This piece closes the top of a gas thruster's cylinder, in which a piston moves up to open the nozzle. From the housing's top face, on the axis, the bore is 36 mm and the housing 70 mm across, with four M6 threads on a 56 mm circle. The open piston must stop 12 mm below that face. Its return spring, 22 mm outside, must end 2 mm below it. A pilot valve with a 12 mm long M12 x 1.5 stud screws in from above, on the axis, and vents the space over the piston. Four 12 mm posts with M6 studs stand on the piece, clamp it and carry the thruster. The space is rated for 100 bar; one piece a year.

All of it is round about one axis, so I turn it from 6061 and drill the four 6.6 mm holes afterward.

A spigot reaches 12 mm into the bore, and its end face is the piston's stop. A 23 mm pocket, 10 mm deep, guides the spring and puts its end where it is wanted. Above the pocket, 14 mm of metal remain, which holds the pilot valve's whole thread.

The spigot carries a 3 mm O-ring on a 31 mm groove. The gap to the bore is 2.5 mm, so the ring is squeezed by 17%. Between groove and pocket stand 4 mm of wall.

At 100 bar the gas lifts the piece with 10 x 1,018 = 10.2 kN, or 2.5 kN a stud. The flange is 12 mm thick and as wide as the housing, so the posts stand fully on it.

The part in OpenSCAD (millimetres):

```openscad
// Thruster head, as it stands in place: z points up, and the housing's top face is at z = 406.

$fn = 96;

HOUSING_Z = 293;
HOUSING_H = 113;
HOUSING_BORE = 36;
BOLT_CIRCLE = 56;
HOUSING_D = 70;
HEAD_T = 12;
HEAD_SPIGOT = 12;
SPRING_POCKET = 23;
HEAD_POCKET = 10;
SPIGOT_PLAY = 0.15;
GROOVE_W = 4;
GROOVE_BOTTOM = 31;
SMALL_THREAD = 12;
CLEAR_6 = 6.6;
HOUSING_TOP = HOUSING_Z + HOUSING_H;
HEAD_GROOVE = 4;
EDGE = 0.5;
eps = 1;

// A through hole, drilled downward from z = top.
module hole(d, top, depth) {
    translate([0, 0, top - depth - eps])
        cylinder(d = d, h = depth + 2 * eps);
}

// The spigot in the housing's bore, with its O-ring groove, and the flange; chamfered edges.
module head() {
    spigot_r = (HOUSING_BORE - SPIGOT_PLAY) / 2;
    groove_r = GROOVE_BOTTOM / 2;
    flange_r = HOUSING_D / 2;
    bottom = HOUSING_TOP - HEAD_SPIGOT;
    groove = bottom + HEAD_GROOVE;
    top = HOUSING_TOP + HEAD_T;

    rotate_extrude()
        polygon([
            [0, bottom],
            [spigot_r - EDGE, bottom],
            [spigot_r, bottom + EDGE],
            [spigot_r, groove],
            [groove_r, groove],
            [groove_r, groove + GROOVE_W],
            [spigot_r, groove + GROOVE_W],
            [spigot_r, HOUSING_TOP],
            [flange_r - EDGE, HOUSING_TOP],
            [flange_r, HOUSING_TOP + EDGE],
            [flange_r, top - EDGE],
            [flange_r - EDGE, top],
            [0, top]
        ]);
}

module flange_holes(top, thickness) {
    for (k = [0 : 3])
        rotate([0, 0, 45 + 90 * k])
            translate([BOLT_CIRCLE / 2, 0, 0])
                hole(CLEAR_6, top, thickness);
}

difference() {
    head();

    // spring pocket
    translate([0, 0, HOUSING_TOP - HEAD_SPIGOT - eps])
        cylinder(d = SPRING_POCKET, h = HEAD_POCKET + eps);

    // pilot port
    hole(SMALL_THREAD, HOUSING_TOP + HEAD_T, HEAD_T + HEAD_SPIGOT - HEAD_POCKET);

    flange_holes(HOUSING_TOP + HEAD_T, HEAD_T);
}
```
